- Purpose: pass the push of a clamp screw to a coated steel post, so that a music stand's sliding hub stays put and the coating is not damaged.
- Datum: the post's axis. The post is 30 mm in diameter.
- The hub has a pocket beside the post, open toward it: at least 16.4 mm wide, 3.7 mm deep from the post's surface, and free for 15 mm above and below the screw's axis.
- The M6 screw comes in radially through a 6.6 mm hole behind the pocket. Its flat tip is about 4.8 mm across.
- Push: 830 N at 1 N m on the screw's knob. The hub must then hold at least 25 N along the post.
- The part must stay in place when the screw is taken out.
- Quantity: 50,000 a year.

The screw's tip would dig into the powder coat, so a block of glass-filled nylon, PA6-GF30, spreads the push over an area 18 mm high and 16 mm wide.

Its hollow face has a radius of 14.5 mm against the post's 15 mm. It therefore touches first along its two edges and does not bear only in the middle, behind the screw.

A 6.3 mm peg on the back reaches about 2.7 mm into the screw's hole. The pocket leaves much less play than that, so with the post in place the pad cannot drop out, and it needs no fastener. The screw presses on the peg's end: 830 N on 18 mm² is 46 MPa, which this nylon bears.

At a friction of 0.2 the pad holds about 165 N. It is injection moulded with a straight pull; the block is about 3.4 mm thick in the middle.

The part in CadQuery (millimetres):

```python
"""Hub pad, lying on its face: the post's axis is the x axis, and the screw comes in along z, from above."""

from math import sqrt
import cadquery as cq

OUTER_D = 30
PAD_W = 16
PAD_H = 18
PAD_FLOOR = 3.5
PAD_FACE_R = 14.5
PAD_PEG = 6.3
PAD_BACK = 21.5
DRAFT = 1
PAD_FACE_Z = sqrt(OUTER_D**2 - PAD_W**2) / 2 - sqrt(PAD_FACE_R**2 - PAD_W**2 / 4)

outline = cq.Sketch().rect(PAD_H, PAD_W).vertices().fillet(1)
pad = (
    cq.Workplane("XY")
    .workplane(offset=OUTER_D / 4)
    .placeSketch(outline)
    .extrude(OUTER_D / 2, taper=DRAFT / 2)
)
pad = pad.intersect(
    cq.Workplane("YZ").circle(OUTER_D / 2 + PAD_FLOOR).extrude(PAD_H, both=True)
)

peg = (
    cq.Workplane("XY")
    .workplane(offset=OUTER_D / 2)
    .circle(PAD_PEG / 2)
    .extrude(PAD_BACK - OUTER_D / 2, taper=DRAFT / 2)
)
pad = pad.union(peg)

# a little more curved than the tube, so that the load is spread to its edges
face = (
    cq.Workplane("YZ", origin=(0, 0, PAD_FACE_Z))
    .circle(PAD_FACE_R)
    .extrude(PAD_H, both=True)
)
pad = pad.cut(face)

result = pad
```
